An underwater vehicle is trimmed with loose weights, each of which must pull 0.1 kg in water. Seven are carried as standard. The crew removes five when it fits a 0.5 kg tool, and adds up to two for sea water. At 60 vehicles a year that makes 420 weights.

They stack on a flat bar under the belly. Two M5 studs, 60 mm apart, stand 37 mm above the bar's top face; washer and lock nut need 7.2 mm of that. Around the centre of the studs there is room for 120 mm along the line of the studs and 60 mm across it.

The weights get wet in fresh and sea water and are handled with cold, bare hands. A snatch on the lifting line loads them with three times their own weight.

Nine weights must fit on 37 − 7.2 = 29.8 mm of stud, so each may be 3.3 mm thick at most. I take 3 mm sheet.

Stainless steel 316 pulls about 7 g per cm³ in water. For 100 g that needs 14.3 cm³, or 4,760 mm² of 3 mm plate. A 98 × 50 mm rectangle with 8 mm corners and two holes has 4,800 mm², which gives 0.1 kg.

Lead would be smaller, but it is soft and not something to handle beside drinking water. Plain steel would rust and change weight.

The outline and both 5.5 mm holes are laser-cut in one pass, with nothing to bend or tap. The holes leave 0.5 mm on the studs, so a plate drops on without jamming. Tumbling takes off the sharp edges, the large corners suit bare hands, and passivating cleans the cut edges against rust stains.

The part in CadQuery (millimetres):

```python
"""Trim weight. 0.1 kg in water"""

import cadquery as cq

SIDES = (1, -1)
CLEAR = {2: 2.4, 3: 3.4, 4: 4.5, 5: 5.5, 6: 6.6}
TRIM_SIZE = (98, 50, 3)
TRIM_STUDS = 60
TRIM_HOLES = [(s * TRIM_STUDS / 2, 0) for s in SIDES]


weight = (
    cq.Workplane("XY")
    .box(*TRIM_SIZE, centered=(True, True, False))
    .edges("|Z")
    .fillet(8)
    .faces(">Z")
    .workplane(origin=(0, 0, 0))
    .pushPoints(TRIM_HOLES)
    .hole(CLEAR[5])
)

result = weight
```
